- Lets the hub of a disc spring twist inside a steel flange while the flange takes its side load.
- Datum: the hub's flat face, 20 mm across, on the joint's axis.
- Flange: 20 mm bore from 0.3 to 5.3 mm above the datum; it must also keep the hub from pulling away.
- Above the flange: a recess 22.66 mm across and 1.35 mm deep in another part, which this piece centres.
- Four M3 x 12 cap screws on 12.5 mm, first at 78°, pass through into threads that begin 4 mm below the datum; heads 5.5 mm across, 3 high.
- Motion: ±6°, many times a day, greased.
- Load: up to 320 N sideways, from thigh cuff and leg; up to 1.1 kN, when the motor presses the link against a stop at the end of the hip's travel (45 N m on a lever of 42 mm). The load rises to this while the flange turns by up to 6° round the hub.
- 20 needed each year.

A small, slow, oscillating movement under light load suits a plain bearing. The pressure is 320 / (20 × 4.7) = 3.4 MPa, low for greased phosphor bronze. Against an end stop it is 1100 / (20 × 4.7) = 11.7 MPa, which greased bronze also bears over so short and slow a turn. A rolling bearing would not fit around the screws in a 20 mm bore.

The piece is turned from bar, with journal and collar face in one chucking. The journal is 19.96 mm, for 0.04 mm of play, and 5.35 mm long. The collar therefore sits 0.05 mm above the flange, and the screws clamp the piece to the hub without gripping the flange.

The collar is 22.6 mm across and 1.1 mm thick. It stops the hub from pulling out, fits the recess with 0.06 mm of play and stays 0.2 mm off its floor. Counterbores of 5.8 mm, 3 mm deep, sink the heads flush and leave 0.8 mm of bronze outside them. The 3.4 mm screw holes let the journal find its centre before tightening. After that only friction keeps it there: with 2 kN in each screw and the hub's face wiped free of grease, 4 × 2 × 0.15 = 1.2 kN, just above the 1.1 kN at an end stop. That is too little, as a screw's tension can fall a quarter short. The screws must therefore be of class 12.9 and tightened to 1.8 N m, for about 3 kN each: 4 × 3 × 0.15 = 1.8 kN, and still 1.35 kN with a quarter less.

The part in FreeCAD (millimetres):

```python
"""Hub journal. Finds its own centre in the flange's bore, and is then clamped on the spring's hub"""

import math
import FreeCAD as App
import Part
from FreeCAD import Vector

LEAD_IN = 0.3
M3_CLEAR = 3.4
M3_NARROW_COUNTERBORE = 5.8
OUTPUT_BORE = 20
FLANGE_H = 5.3
HUB_PCD, HUB_SCREWS, HUB_ANGLE = 12.5, 4, 78
JOURNAL_PLAY, JOURNAL_END_PLAY, JOURNAL_COLLAR_D, JOURNAL_COLLAR_T, JOURNAL_SINK = 0.04, 0.05, 22.6, 1.1, 3
JOURNAL_L = FLANGE_H + JOURNAL_END_PLAY
DOWN = Vector(0, 0, -1)


def polar(radius, angle):
    return (radius * math.cos(math.radians(angle)), radius * math.sin(math.radians(angle)))


def spread(count, first=0):
    return tuple(first + k * 360 / count for k in range(count))


def circle_of(pcd, angles, z=0):
    return [Vector(*polar(pcd / 2, angle), z) for angle in angles]


journal = Part.makeCylinder((OUTPUT_BORE - JOURNAL_PLAY) / 2, JOURNAL_L)
journal = journal.makeChamfer(LEAD_IN, [e for e in journal.Edges if e.CenterOfMass.z < LEAD_IN])
collar = Part.makeCylinder(JOURNAL_COLLAR_D / 2, JOURNAL_COLLAR_T, Vector(0, 0, JOURNAL_L))
journal = journal.fuse(collar).removeSplitter()

top = JOURNAL_L + JOURNAL_COLLAR_T
holes = []
for p in circle_of(HUB_PCD, spread(HUB_SCREWS, HUB_ANGLE), top):
    holes.append(Part.makeCylinder(M3_CLEAR / 2, top + 1, p, DOWN))
    holes.append(Part.makeCylinder(M3_NARROW_COUNTERBORE / 2, JOURNAL_SINK, p, DOWN))

result = journal.cut(holes).removeSplitter()
Part.show(result)
```
